- Two square tubes, 30 x 30 x 2 mm and 270 mm apart between centres, stand on this piece and carry one end of a robot arm's mounting plate.
- It joins them to a 6 mm steel plate below, which has three M6 threads on the line between the tubes: one in the middle and one 95 mm to each side.
- Load: when the arm leans sideways, one tube pulls up with 370 N and the other pushes down. In an emergency stop this doubles.
- The frame is coated after it is joined, so the tubes' insides must be able to breathe and drain.
- Indoors. 100 a year.

A flat bar under both tubes is enough: laser-cut from S235, which welds to the tubes without preheating.

The width is 40 mm and the length 316 mm, which leaves 5 and 8 mm outside the tubes for the weld.

The bar bends where a tube pulls beside the outer screw, 40 mm away. In a stop that is 740 N x 40 mm over a net section of 200 mm³, or 148 MPa. In 4 mm it would be 332 MPa, above the steel's 235, so the bar is 6 mm.

The three screw holes are 6.6 mm. Under each tube an 8 mm hole vents the weld and lets pretreatment drain before powder coating. The holes are cut in the same laser run as the outline, so no drilling follows.

The part in CadQuery (millimetres):

```python
"""Foot bar."""

import cadquery as cq

CLEAR = {2.5: 2.9, 3: 3.4, 4: 4.5, 5: 5.5, 6: 6.6, 8: 9}
PLATE = 6
PORTAL_Y = 135
BAR = (40, 316)

BAR_SCREWS = (-95, 0, 95)


def make_foot_bar():
    return (
        cq.Workplane("XY")
        .rect(*BAR)
        .extrude(PLATE)
        .edges("|Z")
        .fillet(3)
        .cut(  # vents of the posts
            cq.Workplane("XY")
            .pushPoints([(0, -PORTAL_Y), (0, PORTAL_Y)])
            .circle(4)
            .extrude(PLATE)
        )
        .cut(
            cq.Workplane("XY")
            .pushPoints([(0, y) for y in BAR_SCREWS])
            .circle(CLEAR[6] / 2)
            .extrude(PLATE)
        )
    )


result = make_foot_bar()
```
